The charging contacts of a cleaning robot sit behind two slots in its rear cover. This part holds them there and keeps them apart. Heights are from the floor.

- Cover: ABS, 3 mm thick. The slots are 66 × 14 mm, centred at 199 and 232 mm. The wall leans 1° inward going up, and its inside curves forward by 0.6 mm at 45 mm from the centre.
- Contacts: two copper bars, 60 × 11 × 4.76 mm, with M4 threads at the centre and 20 mm to each side. Their faces should lie flush with the cover's outside, or up to 1 mm proud.
- A cable lug must lie on the bare back of each bar, at its centre.
- The dock can push with 120 N.
- The chassis is 25 mm inside the cover's inner face.
- Damp air; 24 V, 20 A.

Each robot has one, so 200 are needed in a year.

The block must insulate, fit a curved and leaning wall, and hold two bars at a set depth. Printed solid in ABS, it takes the wall's shape without a tool and bonds to the ABS cover.

It is 90 mm wide, 56 mm high and about 9 mm deep. Its outer face follows the inside of the cover with 0.08 mm for glue. Two pockets of 61 × 12 mm seat the bars so that their middles stand level with the cover at the lower slot, and 0.6 mm proud at the upper one. The wall curves away from the straight bars, so the upper bar's ends stand about 0.9 mm proud, just inside the 1 mm limit. Between the pockets 21 mm of plastic remains.

Each bar is held from inside by two screws through a 7.4 mm floor, so no screw shows at the contact face. A 26 mm wide window in that floor lets the cable lug lie on bare copper.

The dock's push pulls on the glue: 120 N over about 3,190 mm² is 0.04 MPa.

CAD program (CadQuery, mm):

```python
"""Contact block."""

import math
import cadquery as cq

BASE_HALF = (325, 311)  # the flanks draw in toward the rear
BASE_REAR, BASE_CROWN = 379, 17
SKIRT_Z, NOSE_Z, BASE_TOP = 126, 195, 274
BASE_REAR_R = (60, 40)
BASE_DRAFT = 1
BASE_WALL = 3
CONTACT_Z = (199, 232)


def tan(degrees):
    return math.tan(math.radians(degrees))


GLUE = 0.08
CONTACT, CONTACT_Y, CONTACT_FLOOR = (60, 11), BASE_REAR - BASE_WALL - 3, 7.4


def row(z, wall):
    """Section at height z of the space in front of the crowned, drafted rear wall."""
    lean = (z - SKIRT_Z) * tan(BASE_DRAFT) + wall
    half = BASE_HALF[1] - lean - (BASE_REAR_R[0] - 0.8 * wall)
    rear = BASE_REAR - lean
    return (
        cq.Workplane("XY", origin=(0, 0, z))
        .moveTo(-half, rear - BASE_CROWN)
        .bezier([(0, rear + BASE_CROWN), (half, rear - BASE_CROWN)], includeCurrent=True)
        .lineTo(half, CONTACT_Y - 30)
        .lineTo(-half, CONTACT_Y - 30)
        .close()
        .val()
    )


rear_space = cq.Solid.makeLoft(
    [row(z, BASE_WALL + GLUE) for z in (SKIRT_Z - 10, NOSE_Z, BASE_TOP)], True
)

block = (
    cq.Workplane("XY", origin=(0, CONTACT_Y - CONTACT_FLOOR, sum(CONTACT_Z) / 2))
    .box(90, 19, 56, centered=(True, False, True))
    .intersect(cq.Workplane(obj=rear_space))
)

for z in CONTACT_Z:
    seat = cq.Plane(origin=(0, CONTACT_Y, z), xDir=(1, 0, 0), normal=(0, 1, 0))
    block = (
        block
        .cut(cq.Workplane(seat).rect(CONTACT[0] + 1, CONTACT[1] + 1).extrude(5))
        .cut(cq.Workplane(seat).pushPoints([(20, 0), (-20, 0)]).circle(4.5 / 2).extrude(-8))
        .cut(cq.Workplane(seat).rect(26, CONTACT[1] + 1).extrude(-8))  # the lug lies on the bare copper
    )

result = block
```
